This side wall of a robot's welded console frame joins its cross members. Datum: y rearward from the wheel axle, z from the floor.

- Floor, 5 mm, underside z = 610; 20 mm tabs at y = −60, 100.
- Neck yoke, 4 mm, top z = 1,110; 20 mm tabs at y = 95, 165.
- Screen carrier, 3 mm, leaning back 15°; 20 mm tabs centred at (−95, 809) and (−56, 954).
- Three 3 mm rails with 20 mm tabs, 21 mm behind the side trims' face at (−144, 729), (−54, 1064) and (26, 1120). A 20 mm wide cleat passes the wall at each.
- Skin, 4 mm, 2 mm behind that face, which rounds from front to top at 62 mm radius. A trim across the skin's foot, from (−168, 640) down, reaches 16 mm behind the face.
- Speaker at (38, 802), 68 mm cone, M4 studs on a 62 mm square.
- 19 mm push button at (138, 1012).
- Rear tray on a plane leaning 6° from (155, 610); two M4, 101 and 401 mm up it, 18 mm inside the wall's outer face.

The yoke brings 150 N down at y = 186, half of a 300 N push on the stop button. 100 a year.

The frame is welded, so the wall should locate its members by itself. I laser cut it from 3 mm 5052-H32 aluminium, which folds and welds well. The tab slots have 0.2 mm of play. Those for floor and yoke open at the wall's edges. The yoke's 150 N comes down 21 mm behind the rear tab's middle. So the rear slot edge, 20 × 3 mm, takes 150 × 91 / 70 = 195 N, at 3.3 MPa, and the front tab's weld holds down 45 N.

One fold at the rear makes a 30 mm flange. It stiffens the long edge and takes the tray's clinch nuts in 5.4 mm holes. It starts 8 mm above the floor's underside, clear of the 5 mm floor.

The front edge has two notches and the top edge one, each 36 mm wide at the bottom, so a 20 mm cleat passes with 8 mm on each side; flared ends lead it in. Seven slots form the speaker's grille, and the button has a 19.3 mm hole. Powder coating follows welding.

The model, in CadQuery:

```python
"""Left wall, as seen from the robot's front. x (u) runs rearward and y (v) up from the brief's y = -92, z = 922; z runs inward from the wall's outside."""

import math
import cadquery as cq

CLINCH_HOLE = 5.4
STUD_HOLE = 4.0


def sin(angle):
    return math.sin(math.radians(angle))


def cos(angle):
    return math.cos(math.radians(angle))


def tan(angle):
    return math.tan(math.radians(angle))


def four(x, y, at=(0, 0)):
    """The corners of a rectangle of these half sizes."""
    return [(at[0] + i * x, at[1] + j * y) for i in (-1, 1) for j in (-1, 1)]


RELEASE_D = 19
PANEL_PLAY = 0.3
FLOOR_Z = 610  # the console's underside
CHEST_Y, CHEST_Z, LEAN = -92, 922, 15
FACE_T = 2
INNER_W = 400
SLAB_END, BOTTOM_TRIM_H = -318, 26  # down the face
BOTTOM_TRIM_D = 16  # behind the face; the wall's lower front edge is cut back to clear it
SHELF_Z = 1120
SHOULDER_R = 62
PANEL_T = 4
STRIP_S = 152
GASKET_LEFT = 1.4
MONITOR = (364, 218, 24)
FLOOR_T, FLOOR_Y, FRAME_T = 5, (-157, 155), 3
TRIM_ROOM = 3  # each side, for a weldment that holds its width to 2 mm
HOUSING_W = INNER_W - 2 * TRIM_ROOM
FRAME_DEPTH = FACE_T + PANEL_T + 1  # the walls' front edge, behind the face
REAR_LEAN = 6
REAR_FLANGE = 30
REAR_SIZE = (HOUSING_W - 1, 500)
REAR_SCREWS = four(179, 150)
CARRIER_S = -35
RAIL_DEPTH = 21
MONITOR_Z = GASKET_LEFT - FACE_T - MONITOR[2]
YOKE_Y = 130
YOKE_Z = 1110
YOKE_T = 4
TAB_W, TAB_PLAY, FLOOR_TABS, CARRIER_TABS, YOKE_TABS = 20, 0.2, (-60, 100), (-75, 75), (-35, 35)  # they place each member in the walls for welding
CLEAT_S = (-200, STRIP_S - 5)
CLEAT_Y = 26
CLEAT_NOTCH, NOTCH_SINK, NOTCH_FLARES = 36, 0.5, ((15, 15), (15, 15), (65, 15))  # in the walls' edge: width, below the rail's face, and the lean of its ends
SPEAKER_AT, SPEAKER_HOLES, SPEAKER_D = (130, -120), 62, 68
RELEASE_AT = (230, 90)  # the brake release, in the left wall under the hand of whoever pushes the robot from behind
REAR_MID = REAR_SIZE[1] / 2 + 1
SHELF_V = SHELF_Z - CHEST_Z
SHOULDER_S = (SHELF_V - SHOULDER_R * (1 - sin(LEAN))) / cos(LEAN)  # where the face starts to curve


def face(s, depth):
    """(u, v) of a point s up the chest face and this deep behind it."""
    return s * sin(LEAN) + depth * cos(LEAN), s * cos(LEAN) - depth * sin(LEAN)


def rear(s, depth=0):
    """(u, v) of a point s up the console's rear plane and this deep inside it."""
    up = REAR_MID + s
    return (
        FLOOR_Y[1] - CHEST_Y + up * sin(REAR_LEAN) - depth * cos(REAR_LEAN),
        FLOOR_Z - CHEST_Z + up * cos(REAR_LEAN) + depth * sin(REAR_LEAN),
    )


CLEAT_SPOTS = [cq.Plane((*face(s, 0), 0), (sin(LEAN), cos(LEAN), 0), (0, 0, 1)) for s in CLEAT_S] + [
    cq.Plane((CLEAT_Y - CHEST_Y, SHELF_V, 0), (1, 0, 0), (0, 0, 1))
]
SPEAKER_STUDS = four(SPEAKER_HOLES / 2, SPEAKER_HOLES / 2, SPEAKER_AT)
WALL_FLANGE_S = (FLOOR_T + 3 - REAR_MID, REAR_SIZE[1] / 2)


def cleat_notch(spot, before, after):
    """A cleat passes through it with room all round, led in by its flared ends; the rail's tab lies in its floor."""
    half, floor, tab, seat = CLEAT_NOTCH / 2, RAIL_DEPTH + NOTCH_SINK, (TAB_W + TAB_PLAY) / 2, RAIL_DEPTH + FRAME_T
    return (
        cq.Workplane(spot)
        .polyline([
            (-half - floor * tan(before), 0), (-half, -floor), (-tab, -floor), (-tab, -seat),
            (tab, -seat), (tab, -floor), (half, -floor), (half + floor * tan(after), 0),
        ])
        .close()
        .extrude(FRAME_T)
    )


def flat_wall():
    """The flat of a side wall, up to the bend at its rear edge."""
    notch, back, top = SLAB_END + BOTTOM_TRIM_H + 3, BOTTOM_TRIM_D + 0.5, SHELF_V - FRAME_DEPTH
    low, corner = FLOOR_Z - CHEST_Z, (face(SHOULDER_S, SHOULDER_R)[0], top)
    u, v = rear(0, 2 * FRAME_T)
    r, half_turn = SHOULDER_R - FRAME_DEPTH, (90 - LEAN) / 2
    shoulder_mid = (corner[0] - r * sin(half_turn), top - r + r * cos(half_turn))
    wall = (
        cq.Workplane("XY")
        .polyline([
            corner,
            (u + (top - v) * tan(REAR_LEAN), top),
            (u + (low - v) * tan(REAR_LEAN), low),
            face((low + back * sin(LEAN)) / cos(LEAN), back),
            face(notch, back),
            face(notch, FRAME_DEPTH),
            face(SHOULDER_S, FRAME_DEPTH),
        ])
        .threePointArc(shoulder_mid, corner)
        .close()
        .extrude(FRAME_T)
    )
    wall = wall.cut(cq.Workplane("XY").pushPoints(SPEAKER_STUDS).circle(STUD_HOLE / 2).extrude(FRAME_T))
    for spot, flares in zip(CLEAT_SPOTS, NOTCH_FLARES):
        wall = wall.cut(cleat_notch(spot, *flares))

    floor_slots = (
        cq.Workplane("XY")
        .pushPoints([(y - CHEST_Y, low) for y in FLOOR_TABS])
        .rect(TAB_W + TAB_PLAY, 2 * FLOOR_T)
        .extrude(FRAME_T)
    )
    yoke_slots = (
        cq.Workplane("XY")
        .pushPoints([(YOKE_Y + y - CHEST_Y, top) for y in YOKE_TABS])
        .rect(TAB_W + TAB_PLAY, 2 * (top + CHEST_Z - YOKE_Z + YOKE_T))
        .extrude(FRAME_T)
    )
    carrier = cq.Plane((*face(CARRIER_S, FRAME_T / 2 - MONITOR_Z), 0), (cos(LEAN), -sin(LEAN), 0), (0, 0, 1))
    carrier_slots = (
        cq.Workplane(carrier)
        .pushPoints([(0, s) for s in CARRIER_TABS])
        .rect(FRAME_T + TAB_PLAY, TAB_W + TAB_PLAY)
        .extrude(FRAME_T)
    )
    wall = wall.cut(floor_slots).cut(yoke_slots).cut(carrier_slots)

    for row in range(-3, 4):  # speaker grille
        length = 2 * math.sqrt((SPEAKER_D / 2 - 3) ** 2 - (8 * row) ** 2)
        wall = wall.cut(
            cq.Workplane("XY")
            .pushPoints([(SPEAKER_AT[0], SPEAKER_AT[1] + 8 * row)])
            .slot2D(length, 4)
            .extrude(FRAME_T)
        )
    return wall


def side_wall():
    """Its outside is z = 0; the flange at its rear takes the board tray."""
    up, outward = (sin(REAR_LEAN), cos(REAR_LEAN), 0), (cos(REAR_LEAN), -sin(REAR_LEAN), 0)
    flange = (
        cq.Workplane(cq.Plane((*rear(WALL_FLANGE_S[1]), 0), outward, (-up[0], -up[1], 0)))
        .moveTo(-4 * FRAME_T, 0)
        .lineTo(-2 * FRAME_T, 0)
        .tangentArcPoint((0, 2 * FRAME_T), relative=False)
        .lineTo(0, REAR_FLANGE)
        .lineTo(-FRAME_T, REAR_FLANGE)
        .lineTo(-FRAME_T, 2 * FRAME_T)
        .tangentArcPoint((-2 * FRAME_T, FRAME_T), relative=False)
        .lineTo(-4 * FRAME_T, FRAME_T)
        .close()
        .extrude(WALL_FLANGE_S[1] - WALL_FLANGE_S[0])
    )
    screw_holes = (
        cq.Workplane(cq.Plane((*rear(0), HOUSING_W / 2), up, outward))
        .pushPoints([(s, -x) for x, s in REAR_SCREWS if x > 0])
        .circle(CLINCH_HOLE / 2)
        .extrude(-FRAME_T)
    )
    return flat_wall().union(flange).cut(screw_holes)


release_hole = cq.Workplane("XY").pushPoints([RELEASE_AT]).circle((RELEASE_D + PANEL_PLAY) / 2).extrude(FRAME_T)

result = side_wall().cut(release_hole)
```
